- A nameplate for the upper left corner of a control box door, read from about a metre away.
- The door is flat there, of 2.3 mm plastic, with two 3.4 mm holes 32 mm apart on a level line.
- From the midpoint of the holes, the flat area reaches 28 mm to the left and 19 mm up. Beyond that the door slopes away.
- M3 screw heads are 5.6 mm across.
- Handled only when cleaned; oily air.
- Six a year, perhaps with a different name on each.

With six a year and changing names, a stamped or moulded badge would need a tool for each wording. A laser-cut plate needs none.

It is 42 x 16 mm, of 1.2 mm 5052 aluminium left bare, which stands up to oily air. The two holes are 3.4 mm, like the door's, and lie 5 mm from the ends, so 3.3 mm of metal remains outside them. Between the screw heads 26 mm stays free for the name.

A blank plate would give nothing to read. So the name is engraved in capitals 4 mm high, which can be read from a metre, and filled with black oil-proof paint, as bare cuts hardly show on bare aluminium. The cuts are 0.6 mm wide and 0.3 mm deep, which leaves 0.9 mm of metal under them. About seven such letters fit on a line, and the plate has room for two lines.

This one reads CELL 1, which is 20.6 mm long, and the number changes with each machine. A buyer's own name can take its place, in capitals of the same size. The program has only C, E, L and the figures 1 to 6, so any other letter or figure must be added to it first.

The plate reaches 21 mm to the left and 8 mm up, so all of it lies on the flat part of the door. Corners of 2 mm don't catch a cleaning cloth.

CAD program (build123d, mm):

```python
"""Badge."""

from build123d import *

THIN = 1.21
CLEAR = {3: 3.4, 4: 4.5, 5: 5.5, 6: 6.6, 8: 9, 10: 11}  # ISO 273
BADGE_PITCH = 32
NAME = "CELL 1"  # changes with each machine
LETTER_W, LETTER_H, LETTER_PITCH = 2.6, 4, 3.6
CUT_W, CUT_DEPTH = 0.6, 0.3  # filled with black oil-proof paint
# The bars of each letter, named as on a seven-segment display: a to f clockwise from the top, g in the middle
LETTERS = {"C": "adef", "E": "adefg", "L": "def", " ": "", "1": "bc", "2": "abdeg", "3": "abcdg", "4": "bcfg", "5": "acdfg", "6": "acdefg"}
FOOT = (Align.CENTER, Align.CENTER, Align.MIN)
DOWN = (0, 0, -1)


def facing(point, way):
    """A place whose z axis points that way."""
    return Plane(Vector(point), z_dir=Vector(way)).location


def level(spots, z):
    return [(x, y, z) for x, y, *_ in spots]


def drill(d, depth, mouths, way=DOWN):
    with Locations(*[facing(mouth, way) for mouth in mouths]):
        Cylinder(d / 2, depth, align=FOOT, mode=Mode.SUBTRACT)


def flat_plate(length, width, thickness, corner, *holes):
    with BuildPart() as plate:
        with BuildSketch():
            RectangleRounded(length, width, corner)
        extrude(amount=thickness)
        for d, spots in holes:
            drill(d, thickness, level(spots, thickness))
    return plate.part


def engrave(name, z):
    """Cuts a line of block capitals into the face at that height, centred on the plate."""
    side, rise = (LETTER_W - CUT_W) / 2, (LETTER_H - CUT_W) / 2
    level_bar, upright = (LETTER_W, CUT_W), (CUT_W, rise + CUT_W)
    bars = {"a": ((0, rise), level_bar), "g": ((0, 0), level_bar), "d": ((0, -rise), level_bar),
            "b": ((side, rise / 2), upright), "c": ((side, -rise / 2), upright), "e": ((-side, -rise / 2), upright), "f": ((-side, rise / 2), upright)}
    with BuildSketch(Plane.XY.offset(z), mode=Mode.PRIVATE) as letters:
        for k, letter in enumerate(name):
            middle = (k - (len(name) - 1) / 2) * LETTER_PITCH
            for bar in LETTERS[letter]:
                (x, y), size = bars[bar]
                with Locations((middle + x, y)):
                    Rectangle(*size)
    extrude(letters.sketch, amount=CUT_DEPTH, dir=DOWN, mode=Mode.SUBTRACT)


with BuildPart() as badge:
    add(flat_plate(BADGE_PITCH + 10, 16, THIN, 2, (CLEAR[3], [(-BADGE_PITCH / 2, 0), (BADGE_PITCH / 2, 0)])))
    engrave(NAME, THIN)

result = badge.part
```
